The body of a palletizing robot has a cover in two halves that meet on its middle plane. This part closes the front of the right half, from the chin to the top. 120 a year.

Coordinates: x forward from the slew axis, z above the floor, y across from the middle plane. Seen from the side, the cover's outline passes (350, 278), (458, 389), (458, 980) and (−125, 1250). The side panel's edge lies along that line, 277 mm from the middle plane. A strip behind the seam overlaps your part by 20 mm and draws the left half up to it.

The arms and a conduit move in and out through the front and top. With the conduit's clips they stay within 159 mm of the middle plane, and at x = 458 never come below z = 850. Expect knocks from bags and forklift tines in dusty halls.

The outline is three straight runs, so one strip of 1.52 mm DC01 with two bends follows it, of 44 and 65°. Laser and press brake do that without special tools, and no joint is left across the front, where it would show.

Up to z = 789 the band reaches the seam, and stops 0.5 mm short of the middle plane so that the halves can close. Above that it steps back to 172 mm. This leaves the arms a slot with 16 mm to spare beside the conduit, 13 mm beside its clips and about 60 mm below the lowest arm.

The outer edge ends at 275.9 mm, 1.1 mm short of the panel's edge, which leaves a gap for the weld. The panel then stiffens the band along its whole length, and the seam strip stiffens the front.

It has no holes. The strip welded behind it holds the threads, and the screws come through the other half.

The model, in CadQuery:

```python
"""Right front band.

The origin lies on the middle plane at the foot of the outline, x = 350 and z = 278 on the robot.
Here x runs up the chin, y to the robot's left and z into the cover, so the part lies toward -y.
"""

import math
import cadquery as cq


def polar(radius, angle):
    return cq.Vector(radius * math.cos(math.radians(angle)), radius * math.sin(math.radians(angle)))


SHEET = 1.52
T19 = 19.05
T25 = 25.4
T32 = 31.75
BEND_RADIUS = 2
FOOT_TOP = T19 + T32
PEDESTAL_H = 140
RING_PILOT = 4
TORQUE_PLATE = 1.21
RING_Z = FOOT_TOP + PEDESTAL_H + T25 - RING_PILOT
RING_HEIGHT = 70
TABLE_Z = RING_Z + RING_HEIGHT + TORQUE_PLATE - RING_PILOT
COVER_Y, BEVEL, SLOT_Y, SEAM_GAP = 312, 35, 172, 0.5
COVER_BOTTOM = TABLE_Z - SHEET
COVER_FACE = [cq.Vector(p) for p in [(301, COVER_BOTTOM), (423, 403), (423, 958), (-133, 1215), (-416, 1215), (-456, 1089), (-456, 452), (-358, COVER_BOTTOM)]]
BAND_Y = COVER_Y - BEVEL - 1.1
FRONT_SILL = 789
END_GAP = 0.7


def heading(a, b):
    return math.degrees(math.atan2((b - a).y, (b - a).x))


COVER_HEADINGS = [heading(a, b) for a, b in zip(COVER_FACE, COVER_FACE[1:] + COVER_FACE[:1])]
COVER_TURNS = [(after - before) % 360 for before, after in zip(COVER_HEADINGS[-1:] + COVER_HEADINGS, COVER_HEADINGS)]


def cover_corners(out, bottom):
    """The corners of the cover's face with its bevelled edges moved out, and its bottom edge by bottom."""
    offsets, corners = [out] * (len(COVER_FACE) - 1) + [bottom], []
    for k, corner in enumerate(COVER_FACE):
        turn = math.radians(COVER_TURNS[k])
        corners.append(corner + polar(offsets[k - 1], COVER_HEADINGS[k - 1] - 90) + polar((offsets[k] - offsets[k - 1] * math.cos(turn)) / math.sin(turn), COVER_HEADINGS[k - 1]))
    return corners


BAND = cover_corners(BEVEL, 0)
BAND_INSIDE = cover_corners(BEVEL - SHEET, 0)

# The folded strip, seen from the side of the robot
start = BAND[0] + polar(END_GAP, COVER_HEADINGS[0])
end = BAND[3] - polar(END_GAP, COVER_HEADINGS[2])
profile = [
    start, BAND[1], BAND[2], end,
    end + polar(SHEET, COVER_HEADINGS[2] + 90),
    BAND_INSIDE[2], BAND_INSIDE[1],
    start + polar(SHEET, COVER_HEADINGS[0] + 90),
]
band = (
    cq.Workplane("XZ")
    .workplane(offset=SEAM_GAP)
    .polyline([(p.x, p.y) for p in profile])
    .close()
    .extrude(BAND_Y - SEAM_GAP)
)

# The bends
middle = -(SEAM_GAP + BAND_Y) / 2
for k in (1, 2):
    for corner, radius in ((BAND_INSIDE[k], BEND_RADIUS), (BAND[k], BEND_RADIUS + SHEET)):
        band = band.edges(cq.selectors.NearestToPointSelector((corner.x, middle, corner.y))).fillet(radius)

# Under the sill it reaches the seam; above, the slot for the arms
slot = cq.Workplane("XY").box(1200, SLOT_Y, 600, centered=(True, False, False)).translate((0, -SLOT_Y, FRONT_SILL))
band = band.cut(slot)

# From the robot to the chin's own frame
result = (
    band
    .translate((-BAND[0].x, 0, -BAND[0].y))
    .rotate((0, 0, 0), (0, 1, 0), COVER_HEADINGS[0])
)
```
